All the weight of a compass card, under 10 g in a damping liquid, rests on this pin while a small boat pounds through chop. The pin is pressed from below into a 1.48 mm hole in the card's hub, which reaches from 5 to 11 mm above the bearing point, and turns in a sapphire cup with a 100 degree cone, 1.1 mm deep, and a 0.25 mm radius at its bottom. It must let the card tilt 30 degrees any way with as little friction as possible, and 30,000 are needed each year.

Low friction and long life against sapphire call for a hard, fine, polished tip. I use 420 stainless steel, which can be hardened and does not rust in the damping liquid. It is magnetic, but it sits on the axis and turns with the card, so it does not pull the reading aside.

The pin is 1.5 mm wire, 11 mm long: 6 mm in the hub and 5 mm free below it. A knurl and 0.02 mm of interference hold it, and a 0.2 mm chamfer starts it into the hole.

The point has a 30 degree cone. Half the cup's angle less half the point's is 50 - 15 = 35 degrees, more than the tilt asked. It ends in a ball of 0.15 mm radius, smaller than the cup's 0.25, so it rests at the bottom and finds its own centre. The pin is turned, hardened, then ground and polished at the tip.

CAD program (CadQuery, mm):

```python
"""Pivot."""

import cadquery as cq
from math import cos, radians, sin

CHAMFER = 0.2
PIVOT_D = 1.5
PIVOT_L = 11
POINT_ANGLE = 30
TIP_R = 0.15


def cone_z(ball, angle, r):
    """The height of radius r on a cone that ends in a ball, whose pole is the origin."""
    return ball + (r * cos(radians(angle / 2)) - ball) / sin(radians(angle / 2))


def ball_point(ball, angle, r, length):
    """A round bar that ends in such a cone."""
    end = radians(-angle / 2)
    middle = (radians(-90) + end) / 2
    return (
        cq.Workplane("XZ")
        .moveTo(0, 0)
        .threePointArc(
            (ball * cos(middle), ball + ball * sin(middle)),
            (ball * cos(end), ball + ball * sin(end)),
        )
        .lineTo(r, cone_z(ball, angle, r))
        .lineTo(r, length)
        .lineTo(0, length)
        .close()
        .revolve(360, (0, 0, 0), (0, 1, 0))
    )


pivot = ball_point(TIP_R, POINT_ANGLE, PIVOT_D / 2, PIVOT_L).faces(">Z").edges().chamfer(CHAMFER)

result = pivot
```
